A sprayer's filler lid hangs from a clamping arm by one 8 mm pin, which passes through a pair of these pieces fixed on the lid's flat stainless crown. With the crown's top as datum, the pin lies level 34.5 mm up; the arm between the pair is 10 mm thick with 0.5 mm free on each side, and the crown is 1.5 mm sheet, flat for about 70 mm across, with a 4 mm disc of 66 mm diameter welded under it beneath the pair. When the hand knob is tight, the pin presses the pair down with about 4.1 kN, and when the lid is open they carry its weight; they meet rain and spray chemicals, and the yearly number is 600.

Each lug takes about 2 kN, mostly in compression. In 4 mm plate the pin bears with 2,050 / (8 × 4) = 64 MPa, which is comfortable for 304, so there is no need for a bush.

The foot is 32 mm wide. It spreads the load along the thin crown and the disc that backs it, and gives the weld enough length to stop the lug from leaning when the lid is swung open. From there the sides taper to 22 mm at the top, with 10 mm corner radii that won't catch a glove.

The hole is 8.3 mm for the 8 mm pin, loose enough for the lid to rock and seat evenly on its seal. About 8 mm of metal remains above it. The lug is a plain laser-cut flat, the same for both sides, and is tumbled to take off the edges.

CAD program (FreeCAD, mm):

```python
"""Lid lug. Its y is the height above the ground: the crown's top lies at y = 1061.5, the pin at y = 1096."""

import FreeCAD as App
import Part
from FreeCAD import Vector

SKIN = 1.5
NECK_TOP = 1035
LID_CROWN = 21
GASKET_T = 6
GASKET_SQUEEZE = 2
LID_Z = NECK_TOP + GASKET_T - GASKET_SQUEEZE  # underside of the lid's brim
LID_PIN_Z = 1096
PIN_HOLE = 8.3
CHEEK_T = 4
CHEEK_R = 12

foot, top = LID_Z + LID_CROWN + SKIN, LID_PIN_Z + CHEEK_R

points = [
    Vector(-CHEEK_R - 4, foot, 0),
    Vector(CHEEK_R + 4, foot, 0),
    Vector(CHEEK_R - 1, top, 0),
    Vector(1 - CHEEK_R, top, 0),
]
plate = Part.Face(Part.makePolygon(points + points[:1])).extrude(Vector(0, 0, CHEEK_T))

top_corners = [
    e for e in plate.Edges
    if abs(e.CenterOfMass.y - top) < 0.01 and abs(e.CenterOfMass.z - CHEEK_T / 2) < 0.01
]
plate = plate.makeFillet(10, top_corners)

pin_hole = Part.makeCylinder(PIN_HOLE / 2, CHEEK_T + 2, Vector(0, LID_PIN_Z, -1))

result = plate.cut(pin_hole)
Part.show(result)
```
